- Keeps grease in, and clutch dust and splash out, on each side of a release bearing that is never serviced.
- Datum: the seal's inner face; plus is outward.
- Outer ring, standing: groove of 54.7 mm diameter from 0 to 1.2 mm, then a 54.2 mm land 0.3 mm long, then a cone opening to 55.2 mm. The seal is pressed in through these and must stay.
- Inner ring: ground to 45.8 mm, turning at up to 8,000 rpm.
- Stiffener: a steel washer, 53.2 mm outside, 47 mm bore, 0.4 mm thick, with its inner face at the datum. The seal is made on it.
- Outward room: 2.3 mm.
- -40 to 120 °C, polyurea grease.
- Two per bearing, 600,000 a year.

At 8,000 rpm the inner ring passes at π × 0.0458 × 133 = 19 m/s. A rubbing lip would run hot and wear, so this one stands 0.2 mm off the ring. It is 1.6 mm long, and grease fills the narrow gap. The price is that it is not watertight.

I use fluororubber for the heat, pressed and cured on the washer. Hot polyurea grease can harden common grades, so the grade must be one that its maker clears for this grease, and it must be soaked in it at 120 °C as a test. It stiffens in the cold, which adds no drag because nothing rubs; the rim's grip at -40 °C must be tested.

The rim's bead is 55.1 mm, so it enters the 55.2 mm cone freely, gives way over the land and sits in the groove with 0.2 mm of squeeze per side. It stands almost 1 mm clear of the washer, so that rubber and not steel takes the snap. The lip ends in a flat 0.8 mm wide, 2 mm from the datum.

The model, in CadQuery:

```python
"""Seal. The inner face lies at z = 0. The rim's bead stands clear of the insert, so that it gives as it snaps in."""

import cadquery as cq

BALL_D = 6
PITCH_D = 49
RACE_DEPTH = 1.4
INNER_D = PITCH_D - BALL_D + 2 * RACE_DEPTH
SEAL_T = 1.2
SEAL_GROOVE_D = 54.7
SEAL_SQUEEZE, RIM_LEAD, RIM_BACK = 0.2, 0.8, 0.2
LIP_GAP, LIP_H, LIP_T = 0.2, 2, 0.8
INSERT_D = 53.2
INSERT_T = 0.4

rim, lip = SEAL_GROOVE_D / 2 + SEAL_SQUEEZE, INNER_D / 2 + LIP_GAP
seal = (
    cq.Workplane("XZ")
    .polyline([
        (INSERT_D / 2, 0), (INSERT_D / 2 + RIM_BACK, 0), (rim, RIM_LEAD), (rim, SEAL_T - RIM_BACK), (rim - RIM_BACK, SEAL_T),
        (lip + 2 * LIP_T, SEAL_T), (lip + LIP_T, LIP_H), (lip, LIP_H), (lip, INSERT_T), (INSERT_D / 2, INSERT_T),
    ])
    .close()
    .revolve(360, (0, 0, 0), (0, 1, 0))
)

result = seal
```
